Each leg of a roller table is a 50 mm square tube that stands under the table's side frame and carries its weight directly. What's missing is the piece that ties leg and frame together, 120 a year. The outer faces of the two are flush. The leg ends 390 mm above the floor, and the frame's 6.35 mm wall goes on up from there. The frame has two 9 mm holes at 440 mm, 28 mm either side of the leg's centre line.

Bags running against the end stop push the table lengthwise with up to 200 N for each leg. The trestles are taken off for transport, and the holes won't line up perfectly after welding.

Since the outer faces are flush, a flat plate can lap both: welded to the leg, bolted to the frame. I cut it from 4.76 mm S235 by laser.

The 200 N act 440 mm above the floor and turn the joint with 88 N m. Over bolts 56 mm apart that makes 1.6 kN each, which a tight M8 holds by friction. Where the leg ends, the plate alone carries the moment. It is 96 mm wide there, so it sees 88,000 / (4.76 × 96² / 6) = 12 MPa.

The plate reaches 120 mm down the leg. It tapers to 40 mm at the bottom, so that the weld along that edge lies on the tube. From 18 mm further up the plate is wider than the tube, and the side welds run behind it, along the tube's rounded corners. The bolt holes are 10.5 mm, to take up what welding pulls out of line. Left and right are the same piece.

CAD program (build123d, mm):

```python
"""Leg head."""

from build123d import *

T5 = 4.76
WIDE = {6: 8, 8: 10.5, 12: 15}  # for screws across bends and welds
FRAME_LOW = 390
LEG_SCREWS = 56
LEG_SCREW_Z = 440


def holes(d, points):
    with Locations(*points):
        Circle(d / 2, mode=Mode.SUBTRACT)


def grid(du, dv, u=0, v=0):
    """Four points about (u, v); two if a spacing is nought."""
    return sorted({(u + i * du / 2, v + k * dv / 2) for i in (-1, 1) for k in (-1, 1)})


def contour(*corners):
    """A face through corners (u, v) or (u, v, radius)."""
    with BuildSketch(mode=Mode.PRIVATE) as face:
        Polygon(*[c[:2] for c in corners], align=None)
        for u, v, r in (c for c in corners if len(c) == 3):
            fillet(face.vertices().sort_by_distance((u, v, 0))[0], r)
    return face.sketch


with BuildPart() as head:
    with BuildSketch(Plane.XZ):
        add(contour((-20, 270), (20, 270), (48, FRAME_LOW - 20), (48, 470, 6), (-48, 470, 6), (-48, FRAME_LOW - 20)))
        holes(WIDE[8], grid(LEG_SCREWS, 0, 0, LEG_SCREW_Z))
    extrude(amount=T5 / 2, both=True)

result = head.part
```
